Under the rear step of a foundry robot, a hand opening leads to plugs, a battery and circuit boards, and iron grit must stay out of it. The opening is about 93 × 579 mm with 19 mm corner radii, in a cast face. Round it runs a milled recess, 120 × 606 mm outside and 3 mm deep, on the same centre. A flat steel step plate, 6 mm thick, rests on the face around the recess and closes it; its screws lie beyond the two short ends. Design the seal between recess and plate. It stays in place when the plate comes off for service, people stand on the plate, and 400 are needed a year.

The plate rests on iron, so the seal carries no one's weight; it only has to fill a 3 mm gap. Solid rubber would need far more force to follow a plate held only at its ends, so I choose soft closed-cell foam.

The sheet is 5 mm thick and is squeezed by two fifths, to 3 mm. This takes up unevenness in the plate. The band is 12 mm wide: 118 × 604 mm outside and 94 × 580 mm inside, which leaves 1 mm to the recess along each side and keeps the opening free for a hand. The corners are 32 mm outside and 20 mm inside, so the width stays even all round.

There are no screw holes, since the plate's screws lie outside the recess. The foam is self-adhesive and stays on the base. Laser cutting from sheet needs no tool for 400 a year.

The model, in CadQuery:

```python
"""Hatch gasket, 5 mm thick as cut. Its underside lies on z = 0, and the centre of opening and recess is at x = -543, y = 0."""

import cadquery as cq

FOAM = 5

HATCH, HATCH_RIM = (-590, -496, -290, 290), 12  # under the step: a hand reaches plugs and battery through it
HATCH_RADIUS = 20

u0, u1, v0, v1 = HATCH
length, width = u1 - u0, v1 - v0
centre = ((u0 + u1) / 2, (v0 + v1) / 2, 0)

opening = (
    cq.Workplane("XY", origin=centre)
    .rect(length, width)
    .extrude(FOAM)
    .edges("|Z")
    .fillet(HATCH_RADIUS)
)

sheet = (
    cq.Workplane("XY", origin=centre)
    .rect(length + 2 * HATCH_RIM, width + 2 * HATCH_RIM)
    .extrude(FOAM)
    .edges("|Z")
    .fillet(HATCH_RADIUS + HATCH_RIM)
    .cut(opening)
)

result = sheet
```
